In each pole of a small breaker, one lever must hold the mechanism latched and let go when told. It turns on a 4.4 mm sleeve of the contact lever, which itself turns 27°, from +z toward +y, when the pole is switched off or falls. Places count from that axis, angles from +y toward +z, x along it.

- Latched, a 1.5 mm wire link sits at radius 9, 108°, and presses inward with 4 N.
- A bimetal's face at y -12.5, z -10 bends toward -y and can give 1.3 N.
- A striker at z -8, tip at y 7.2, shoots 2.5 mm toward -y.
- A 2 mm bar at radius 6.5, 20°, is carried to the next pole. The bar from the previous pole arrives at the same place, its end at x -4.9, and must trip this lever if that pole falls, but not in normal switching.
- A 2.1 mm post of the contact lever, at radius 7.5, 240°, can serve as stop. A light spring resets the lever.

Room: x -7.5 to 1.1, except where the contact arm fills x -1 to 1: an 8.6 mm hub round the sleeve, a leg up to 5 mm wide down to z -22.5, and a tail to y -11 between z -1 and 3.2. On the tail, the arm's spring and the contact lever's cap over it fill x -2 to 1.1, y -10.5 to -6.2, up to z 10; under it, a 2 mm stop peg at y -6.2, z -2.8 fills x -1.1 to 1.1. Six a panel, 3,000 a year.

Three signals have to move one latch, so all the features sit on one 1.8 mm plate. With so many small shapes and only a few newtons, it is moulded in flame-retardant PA6.

The prop is an arc of radius 8.25 mm, just under the wire. It ends 2.5° past the wire's centre, so a small turn frees the link. At the bimetal's hook, 10 mm below the axis, that turn is only 0.44 mm. The hook starts 0.35 mm behind the bimetal.

The anvil stands 1.2 mm before the striker, which leaves 1.3 mm of push. As the anvil tilts, the striker bears on its upper edge, 6.5 mm below the axis, and turns the lever about 10.5°.

A six-sided socket, 0.08 mm tight, grips the outgoing bar. Two pegs, 30° to either side, form a fork round the incoming one. They leave about 12° free, so poles that move together don't trip each other, but one that falls alone does. A notch round the post limits the lever to 11°.

CAD program (FreeCAD, mm):

```python
"""Trip lever."""

import math
import FreeCAD as App
import Part
from FreeCAD import Vector

DRAFT = 0.5
GRIP = 0.08
PLAY = 0.2
HANDLE_Z = 62
HANDLE_THROW = 40
HUB_D = 4.4
HUB_END = 5.9
SPRING_PEG = 2
CRANK_R = 5.8
CRANK_ANGLE = 236
LINK_L = 9.3
LINK_WIRE = 1.5
LEVER_AT = (-10, 46)
LEVER_R = 9
LEVER_X = (1.1, 3.4)
ARM_T = 2
TRIP_X, TRIP_ANGLE, TRIP_PLAY, LATCH_LAP = (-4.6, -2.8), 11, 0.15, 2.5
TRIP_BAR_R = 6.5
TRIP_BAR_ANGLE = 20
TRIP_BAR_X = -3.4
TRIP_FORK = 30
ANVIL = 6
HOOK_Z = 36
HOOK_GAP = 0.35
SOLENOID_AT = (-0.5, 38)
BIMETAL_Y = -22.5
SIDES = (1, -1)


def disc(d, at=Vector()):
    return Part.Face(Part.Wire(Part.makeCircle(d / 2, at)))


def outline(points):
    return Part.Face(Part.makePolygon(points + points[:1]))


def polar(r, angle):
    return Vector(r * math.cos(math.radians(angle)), r * math.sin(math.radians(angle)), 0)


def bearing(vector):
    return math.degrees(math.atan2(vector.y, vector.x))


def spoke(start, end, w):
    """A bar with round ends."""
    angle = bearing(end - start)
    along, across = polar(w / 2, angle), polar(w / 2, angle + 90)
    return Part.Face(Part.Wire([
        Part.LineSegment(start - across, end - across).toShape(),
        Part.Arc(end - across, end + along, end + across).toShape(),
        Part.LineSegment(end + across, start + across).toShape(),
        Part.Arc(start + across, start - along, start - across).toShape(),
    ]))


def sector(r, start, end):
    a, b = polar(r, start), polar(r, end)
    return Part.Face(Part.Wire([
        Part.LineSegment(Vector(), a).toShape(),
        Part.Arc(a, polar(r, (start + end) / 2), b).toShape(),
        Part.LineSegment(b, Vector()).toShape(),
    ]))


def pad(face, start, end):
    """Extrudes a face from one level up to another."""
    return face.translated(Vector(0, 0, start)).extrude(Vector(0, 0, end - start))


def stud(d, at, start, end, draft):
    """A round stud; draft narrows it toward the end."""
    h = end - start
    return Part.makeCone(d / 2, d / 2 - h * math.tan(math.radians(draft)), h, at + Vector(0, 0, start))


def crank_pin(on):
    return Vector(0, HANDLE_Z, 0) + polar(CRANK_R, CRANK_ANGLE - on * HANDLE_THROW)


def link_angle(on):
    """Where the latched link meets the contact lever, seen from the lever's pin."""
    to_crank = crank_pin(on) - Vector(*LEVER_AT)
    return bearing(to_crank) + math.degrees(math.acos((to_crank.Length ** 2 + LEVER_R ** 2 - LINK_L ** 2) / (2 * to_crank.Length * LEVER_R)))


TRIP_BAR_AT = polar(TRIP_BAR_R, TRIP_BAR_ANGLE)
LEVER_POST = polar(7.5, 240)
FORK_PEGS = [polar(TRIP_BAR_R, TRIP_BAR_ANGLE + side * TRIP_FORK) for side in SIDES]


def make_trip_lever():
    """Carries the prop under the link, the anvil before the striker, the hook behind the bimetal, the trip bar's socket and the fork
    for the neighbour's bar. The contact lever's post, in its notch, stops it both ways."""
    (outer, inner), edge, level, face = TRIP_X, link_angle(1) + LATCH_LAP, SOLENOID_AT[1] - LEVER_AT[1], LEVER_X[0] - PLAY
    hook = Vector(BIMETAL_Y - HOOK_GAP - SPRING_PEG / 2, HOOK_Z, 0) - Vector(*LEVER_AT)
    striker = Vector(ANVIL - 1.9, level, 0)
    reach, post = LEVER_R - LINK_WIRE / 2, (SPRING_PEG + GRIP) / 2
    u0, u1, v0, v1 = ANVIL - 1.6, ANVIL, level - 1.5, level + 1.5
    # The lever is built lying flat, with its pin along z, and turned into place at the end
    axis = Vector(1, 1, 1)  # a third of a turn about it takes x to y, y to z and z to x

    plate = [
        disc(HUB_D + 3.2),
        sector(reach, edge - 22, edge),
        spoke(Vector(), hook, 3),
        spoke(Vector(), striker, 3.6),
        outline([Vector(u0, v0, 0), Vector(u1, v0, 0), Vector(u1, v1, 0), Vector(u0, v1, 0)]),
        sector(TRIP_BAR_R + 1.3, TRIP_BAR_ANGLE - TRIP_FORK - 12, TRIP_BAR_ANGLE + TRIP_FORK + 12),
        spoke(Vector(), TRIP_BAR_AT, 4),
        sector(LEVER_POST.Length + 1, bearing(hook), bearing(striker)),
    ]
    notch = outline([App.Rotation(Vector(0, 0, 1), bearing(LEVER_POST) + turn).multVec(Vector(r, -side * post, 0))
                     for side, turn in zip(SIDES, (0, TRIP_ANGLE)) for r in (6.2, 10)[::side]])
    plate = [pad(shape, outer, inner) for shape in plate]
    lever = plate[0].multiFuse(plate[1:]).cut(pad(notch, outer - 1, inner + 1)).removeSplitter()

    # The prop: a drafted ring between two sides that lean toward each other
    inset = (face - inner) * math.tan(math.radians(DRAFT))
    lean = polar(inset / math.sin(math.radians(10)), edge - 10)
    wedge = outline([Vector(), polar(2 * reach, edge - 20), polar(2 * reach, edge)])
    wedge = wedge.translated(Vector(0, 0, inner)).extrude(lean + Vector(0, 0, face - inner))
    prop = stud(2 * reach, Vector(), inner, face, DRAFT).cut(stud(HUB_D + 5, Vector(), inner, face, -DRAFT)).common(wedge)

    # makeWedge narrows along y
    anvil = Part.makeWedge(v0, inner, u0, u0 + inset, v0 + inset, v1, face, u1, u1 - inset, v1 - inset)
    anvil = anvil.rotated(Vector(), axis, 120)

    lever = lever.multiFuse([
        stud(HUB_D + 2.6, Vector(), inner, -ARM_T / 2 - 0.1, 1),
        prop,
        anvil,
        stud(SPRING_PEG, hook, inner, face, DRAFT),
        stud(3.8, TRIP_BAR_AT, inner, face, DRAFT),
        *[pad(disc(SPRING_PEG, at), -HUB_END - 1.3, outer) for at in FORK_PEGS],
    ]).removeSplitter()

    lever = lever.cut(pad(disc(HUB_D + TRIP_PLAY), outer - 1, 0))
    corner = (SPRING_PEG - GRIP) / 2 / math.cos(math.radians(30))
    socket = outline([TRIP_BAR_AT + polar(corner, 60 * i) for i in range(6)])
    lever = lever.cut(pad(socket, TRIP_BAR_X, face + 1))  # the bar crushes the flats
    return lever.removeSplitter().rotated(Vector(), axis, 120)


result = make_trip_lever()
Part.show(result)
```
